A fail-safe inductive sensor must stop a robot when its forearm swings too far, whatever the encoders say. It rides on the forearm past the wrist, which always stays level. Design its target, fixed to the wrist.

- Sensor: 12 mm across, 48 mm from the pivot's axis, facing the target from 2 mm inside the wrist's outer face. It senses steel up to 4 mm away.
- Angles round the pivot, from forward over the top: the sensor stands at 180° with the forearm level, 109° at 71° below level, 201° at 21° above.
- Between these limits it must see steel; beyond them, none.
- Fixing: a flat boss, 52 mm across, with three M3 threads on a 40 mm circle, the first at 90°, under a cap 48 mm across.
- A nut 32 mm across is already in place.
- Dust, oil mist; 300 a year.

Steel present means safe. A target that is lost or bent away therefore stops the robot, as does one that was never fitted.

The target is a sector with its edges at 109° and 201°, so the middle of the sensor crosses an edge exactly at each limit. The sensor's face covers radii from 42 to 54 mm, and the sector runs out to 56.

It grows from a ring of 52 mm, like the boss. The ring's 33 mm hole passes over the nut, so the target can be changed without touching the bearings' setting. Three 3.4 mm holes take the cap's own screws. They stand at 90°, 210° and 320°. Evenly spaced, with the third at 330°, they would also let the target go on wrong side out and turned by 120°. It would then reach from 99° to 191°, and the robot would stop only at 81° below level, 10° too late. With three unequal gaps the target fits one way only. The designers of the cap and the wrist are asked to move the cap's hole and the boss's thread from 330° to 320° too.

Lying flat on the boss, it is 2 mm from the sensor, half the sensing distance. Sheet of 2 mm carries its own weight without flutter and needs no bend. Mild steel gives the sensor its full range. Laser cutting places edges and screw holes in one clamping; paint keeps off rust.

The model, in CadQuery:

```python
"""Limit vane: the steel that the sensor sees while the forearm is within its limits."""

import math
import cadquery as cq

FOREARM_LIMITS = (-21, 71)  # the forearm's angles below level, in degrees, past which the limit sensor cuts the drives
CLEAR = {2.5: 2.9, 3: 3.4, 4: 4.5, 5: 5.5, 6: 6.6, 8: 9, 10: 11, 14: 15.5, 16: 18}


def polar(radius, angle, centre=(0, 0)):
    return centre[0] + radius * math.cos(math.radians(angle)), centre[1] + radius * math.sin(math.radians(angle))


def ring(diameter, count, start=0, centre=(0, 0)):
    return [polar(diameter / 2, start + 360 * k / count, centre) for k in range(count)]


PIVOT_NUT = (20, 32, 6, 26)
CHEEK_BOSS_D = 52
PIVOT_SCREWS = [*ring(40, 3, 90)[:2], polar(20, 320)]  # the third stands 10 degrees off even spacing, so that the vane fits one way only
VANE_R, VANE_T = 56, 2  # the limit sensor's steel vane, under the far cap


def vane_blank():
    """A disc, and a sector that covers the sensor while the forearm is within its limits."""
    low, high = (180 - limit for limit in FOREARM_LIMITS)
    sector = (
        cq.Workplane("XY")
        .moveTo(0, 0)
        .lineTo(*polar(VANE_R, high))
        .threePointArc(polar(VANE_R, (low + high) / 2), polar(VANE_R, low))
        .close()
        .extrude(VANE_T)
    )
    disc = cq.Workplane("XY").circle(CHEEK_BOSS_D / 2).extrude(VANE_T)
    return (
        sector.union(disc)
        .edges("|Z")
        .filter(lambda e: math.hypot(e.Center().x, e.Center().y) > VANE_R - 1)
        .fillet(2)
    )


vane = (
    vane_blank()
    .faces(">Z")
    .workplane(origin=(0, 0, VANE_T))
    .hole(PIVOT_NUT[1] + 1)
    .pushPoints(PIVOT_SCREWS)
    .hole(CLEAR[3])
)

result = vane
```
